A stack of disposable cuvette blocks stands over a flat aluminium channel. This slide takes the lowest block 25 mm forward until it drops into a turntable's pocket. Meanwhile it must hold up the rest of the stack, then let the next block down.

Datum: the centre of the lowest block's underside, slide drawn back; x forward, y across, z up.

- Block: 12 (x) by 40 (y) by 10 high.
- Channel: 48.4 wide and 10.5 high, dry. A slot in its floor, 24 wide and centred, ends at x −19 with corners of 3.2 mm radius, and stops the slide.
- Linear actuator: rod end at x −52, z −5.5, with an M3 thread along x. It works with 10 N, 30 at most.
- A fork sensor must see a 4 mm steel dowel at x −48, z −7.5, standing out toward +y from y 10.

Annual need: 150.

Acetal slides dry on aluminium, and one piece can be milled from plate, so I choose that.

A closed window, 13 x 41 mm, surrounds the block with 0.5 mm all round. It keeps the block level as it drops into the pocket. Behind the window the plate is solid back to x −52, so after 25 mm of travel the stack rests on it.

The plate is 9.7 mm thick, 0.3 less than a block. If it were thicker than a block, the next one would dip into the window and jam the stroke. A 1 mm bevel round the window leads the next block in. The plate is 48 mm wide, which leaves 0.2 mm a side in the channel.

A tail 20 mm wide hangs through the floor slot down to z −12.5. Its front face, at x −44, meets the slot's end after exactly 25 mm. Square corners, at y ±10, would strike the slot's rounded corners 0.23 mm too early, so the tail's two upright front edges have a 1.5 mm bevel, which clears them. A countersunk M3 screw joins it to the rod, and a 3.9 mm hole grips the dowel.

CAD program (FreeCAD, mm):

```python
"""Pusher."""

import FreeCAD as App
import Part
from FreeCAD import Vector

LEFT = Vector(-1, 0, 0)
FORE = Vector(0, -1, 0)
CLEAR = {2.5: 2.9, 3: 3.4, 4: 4.5, 5: 5.5}  # clearance holes by thread


def mid(pair):
    return (pair[0] + pair[1]) / 2


def span(pair):
    return pair[1] - pair[0]


def about(middle, width):
    return middle - width / 2, middle + width / 2


SKIN = 4
FOOT_H = 10
BASE_Z = (FOOT_H + SKIN, FOOT_H + SKIN + 6)
BASE_TOP = BASE_Z[1]
STATION_Z = (BASE_TOP + 60, BASE_TOP + 64)
STATION_TOP = STATION_Z[1]
ROTOR_AT = (297, 232)
POCKET_AT = (-60, 14)
CUVETTE = (12, 40, 10)
LEAD_IN = 1
STACK_AT = (212, ROTOR_AT[1] + POCKET_AT[1])
FEED_FLOOR = 123.5
PUSHER_W = 48
PUSHER_TAIL_X = (160, 168)
PUSHER_TAIL_W = 20
FEED_Z = 118
SENSOR_LUG = 4
FORK_GAP = (SENSOR_LUG, 10)
FORK_LIFTS = {"rotor": 12, "feed": 25, "syringe": 8}
FLAG_PIN_DEPTH = 5
FEED_PIN_AT = (mid(PUSHER_TAIL_X), STACK_AT[1] + PUSHER_TAIL_W / 2, STATION_TOP + FORK_LIFTS["feed"] + mid(FORK_GAP))


def rounded_box(u, v, height, r):
    """A box on the XY plane, between two pairs of sizes, with rounded upright edges."""
    box = Part.makeBox(span(u), span(v), height, Vector(u[0], v[0], 0))
    return box.makeFillet(r, [e for e in box.Edges if e.BoundBox.ZLength > height / 2])


def pointed_hole(point, way, d, depth):
    """A blind hole that ends in the drill's point."""
    hole = Part.makeCylinder(d / 2, depth, point, way)
    return hole.fuse(Part.makeCone(d / 2, 0, 0.3 * d, point + way * depth, way))


def countersink(point, way, thread, depth):
    """For ISO 10642 heads."""
    hole = Part.makeCylinder(CLEAR[thread] / 2, depth, point, way)
    return hole.fuse(Part.makeCone(1.12 * thread, 0, 1.12 * thread, point, way))


def cuvette_pocket(height):
    return rounded_box(about(0, CUVETTE[0] + 1), about(0, CUVETTE[1] + 1), height, 1.6)


tail, h = [x - STACK_AT[0] for x in PUSHER_TAIL_X], CUVETTE[2] - 0.3

pusher = rounded_box((tail[0], CUVETTE[0] / 2 + 4), about(0, PUSHER_W), h, 1.5)
pusher = pusher.cut(cuvette_pocket(h))  # takes the lowest block, and keeps it upright as it drops into the rotor
rim = [e for e in pusher.Edges if e.CenterOfMass.z > h - 0.01 and abs(e.CenterOfMass.x) < CUVETTE[0] / 2 + 1]
pusher = pusher.makeChamfer(LEAD_IN, rim)

y = PUSHER_TAIL_W / 2
c = 1.5  # clears the rounded corners of the floor's slot
plan = Part.makePolygon([
    Vector(tail[0], -y, 0),
    Vector(tail[1] - c, -y, 0),
    Vector(tail[1], -y + c, 0),
    Vector(tail[1], y - c, 0),
    Vector(tail[1] - c, y, 0),
    Vector(tail[0], y, 0),
    Vector(tail[0], -y, 0),
])
pusher = pusher.fuse(Part.Face(plan).extrude(Vector(0, 0, FEED_PIN_AT[2] - 5 - FEED_FLOOR))).removeSplitter()

pusher = pusher.cut(pointed_hole(Vector(mid(tail), y, FEED_PIN_AT[2] - FEED_FLOOR), FORE, 3.9, FLAG_PIN_DEPTH))
pusher = pusher.cut(countersink(Vector(tail[1], 0, FEED_Z - FEED_FLOOR), LEFT, 3, span(tail)))

result = pusher
Part.show(result)
```
